On a patrol car's shell, a domed rear window butts against the two side panels with nothing behind the joint. One part has to hold that joint, cover it, and show as a coloured band round the back.

- The joint lies in a plane that passes through x -510, z 600 on the centre line and rises forward at 26° (mm from the floor midway between the axles, x forward).
- It runs round the tail and up both sides. The band must reach x -200 at least, and stop before the roof panel's corners at x -130.
- The surfaces are supplied as data. They are flush along the side panels, which end at x -205. Forward of that, where the side windows begin, and round the tail, within y ±148, the one below the joint lies 4.4 deeper.
- Load: the 11 kg shell is lifted by hand for servicing, about 110 N.
- Outdoors all year.
- Quantity: 50 a year.

The band works as a strap on the outside of the joint. I make it 22 mm wide, so 11 mm is bonded on each side. The joint with the side panels is about 0.26 m long left and right. That gives 5,700 mm², and 110 N loads the adhesive with only 0.02 MPa.

It has to follow a surface that curves two ways, which a flat strip won't do without puckering. So it is formed in ASA over a tool with the body's shape and trimmed to width. It is 3 mm thick and stands on a 0.2 mm bond line.

One piece goes right round the tail, with no joint at the back where it would show. Only its upper half is bonded there, as the tail panel lies deeper. The same goes for its ends forward of x -205, over the side windows. Its ends stop at x -150, 20 mm short of the roof panel's corners.

The model, in CadQuery:

```python
"""Belt trim."""

import cadquery as cq

WATERLINES = [
    (60, -604, (-598, 200), (-592, 340), (-520, 354), (-250, 354), (130, 354), (170, 334), (190, 338), (205, 344), (240, 350), (440, 350), (655, 342), (655, 200), 664),
    (120, -604, (-598, 200), (-592, 340), (-520, 354), (-250, 354), (50, 354), (100, 318), (150, 326), (185, 338), (235, 350), (440, 350), (668, 346), (668, 200), 676),
    (180, -606, (-600, 200), (-594, 340), (-520, 354), (-270, 355), (-20, 355), (25, 306), (110, 314), (178, 332), (232, 350), (440, 350), (672, 346), (672, 200), 680),
    (240, -604, (-598, 200), (-592, 338), (-520, 354), (-300, 356), (-80, 356), (-35, 297), (80, 304), (182, 320), (240, 350), (440, 350), (660, 346), (668, 200), 678),
    (264, -568, (-563, 190), (-560, 318), (-505, 354), (-310, 356), (-102, 356), (-55, 293), (70, 300), (188, 315), (250, 350), (440, 350), (645, 346), (664, 200), 676),
    (320, -570, (-565, 180), (-552, 290), (-485, 350), (-330, 356), (-158, 356), (-105, 284), (50, 294), (200, 303), (285, 348), (440, 350), (595, 343), (645, 190), 672),
    (376, -567, (-562, 170), (-544, 272), (-472, 340), (-355, 354), (-220, 354), (-155, 276), (30, 287), (225, 292), (335, 342), (440, 348), (535, 336), (630, 170), 670),
    (404, -564, (-558, 165), (-538, 264), (-468, 330), (-370, 348), (-255, 348), (-185, 271), (20, 284), (230, 284), (345, 268), (440, 256), (530, 226), (626, 128), 668),
    (448, -560, (-552, 158), (-526, 254), (-464, 314), (-390, 334), (-305, 330), (-225, 266), (10, 278), (228, 276), (345, 260), (445, 242), (536, 205), (626, 118), 666),
    (482, -552, (-540, 140), (-504, 222), (-448, 258), (-385, 270), (-318, 270), (-235, 260), (0, 272), (220, 270), (340, 256), (445, 238), (548, 204), (632, 120), 666),
    (540, -524, (-515, 85), (-466, 158), (-418, 198), (-365, 224), (-300, 239), (-215, 250), (-10, 260), (200, 256), (325, 246), (440, 230), (552, 198), (626, 115), 656),
    (610, -514, (-505, 68), (-458, 136), (-406, 182), (-352, 210), (-288, 227), (-205, 238), (-20, 246), (170, 242), (290, 232), (398, 218), (508, 190), (576, 112), 596),
    (680, -468, (-459, 63), (-421, 124), (-376, 168), (-328, 197), (-270, 213), (-193, 224), (-35, 230), (118, 226), (215, 218), (305, 207), (410, 186), (462, 112), 476),
    (738, -400, (-393, 60), (-364, 118), (-328, 160), (-286, 186), (-240, 201), (-175, 210), (-45, 214), (65, 211), (135, 206), (200, 199), (278, 184), (326, 112), 340),
    (778, -305, (-300, 55), (-282, 108), (-256, 148), (-226, 174), (-195, 190), (-150, 198), (-55, 200), (15, 198), (55, 196), (92, 191), (138, 178), (175, 108), 186),
    (795, -225, (-222, 45), (-212, 90), (-196, 125), (-178, 150), (-155, 165), (-122, 172), (-60, 174), (-18, 173), (5, 171), (25, 165), (48, 148), (70, 90), 76),
    (795, -140, (-139, 22), (-135, 44), (-129, 62), (-120, 75), (-108, 84), (-90, 88), (-58, 88), (-35, 88), (-22, 86), (-10, 81), (0, 70), (9, 40), 11),
]
THIN_WALL = 3
BOND = 0.2
TRIM = (BOND + THIN_WALL, BOND)  # what lies on the skin
BELT_START, BELT_SLOPE = (-510, 0, 600), 26  # the rear window's rim
BELT_TRIM_W = 22
BELT_TRIM_L = 400


def fair(t):
    """Weights of four neighbouring points of a waterline at t, and their slopes."""
    weights = ((1 - t) ** 3, 3 * t**3 - 6 * t * t + 4, -3 * t**3 + 3 * t * t + 3 * t + 1, t**3)
    slopes = (-3 * (1 - t) ** 2, 9 * t * t - 12 * t, -9 * t * t + 6 * t + 3, 3 * t * t)
    return [w / 6 for w in weights], [s / 6 for s in slopes]


def skin_sections():
    """Three sections for each waterline: the skin's points round the body, each with its outward normal."""
    net = []
    for z, tail, *side, nose in WATERLINES:
        half = [(tail, 0, z), *((x, y, z) for x, y in side), (nose, 0, z)]
        net.append(half + [(x, -y, z) for x, y, z in half[-2:0:-1]])
    past = lambda end, before: [tuple(2 * p - q for p, q in zip(a, b)) for a, b in zip(end, before)]
    net = [past(net[0], net[1]), *net, past(net[-1], net[-2])]
    count, spans = len(net[0]), len(WATERLINES) - 1

    def point(u, v):
        i, j = int(u), min(int(v), spans - 1)
        (wu, su), (wv, sv) = fair(u - i), fair(v - j)
        mix = lambda f, g: cq.Vector(*(sum(f[a] * g[b] * net[j + b][(i + a - 1) % count][k] for a in range(4) for b in range(4)) for k in range(3)))
        return mix(wu, wv), mix(wu, sv).cross(mix(su, wv)).normalized()

    return [[point(i / 3, j / 3) for i in range(3 * count)] for j in range(3 * spans + 1)]


SECTIONS = skin_sections()


def skin(out=0.0):
    """The whole body as one solid, grown by out."""
    rows = [[p + n * out for p, n in row] for row in SECTIONS]
    rows[0] = [cq.Vector(p.x, p.y, WATERLINES[0][0] - out) for p in rows[0]]
    return cq.Solid.makeLoft(
        [
            cq.Wire.assembleEdges([cq.Edge.makeSpline(row, periodic=True, parameters=list(range(len(row) + 1)))])
            for row in rows
        ]
    )


BELT = cq.Plane.XY(origin=BELT_START).rotated((0, -BELT_SLOPE, 0))

result = (
    cq.Workplane(BELT)
    .box(2 * BELT_TRIM_L, 600, BELT_TRIM_W)
    .intersect(cq.Workplane(obj=skin(TRIM[0])))
    .cut(cq.Workplane(obj=skin(TRIM[1])))
)
```
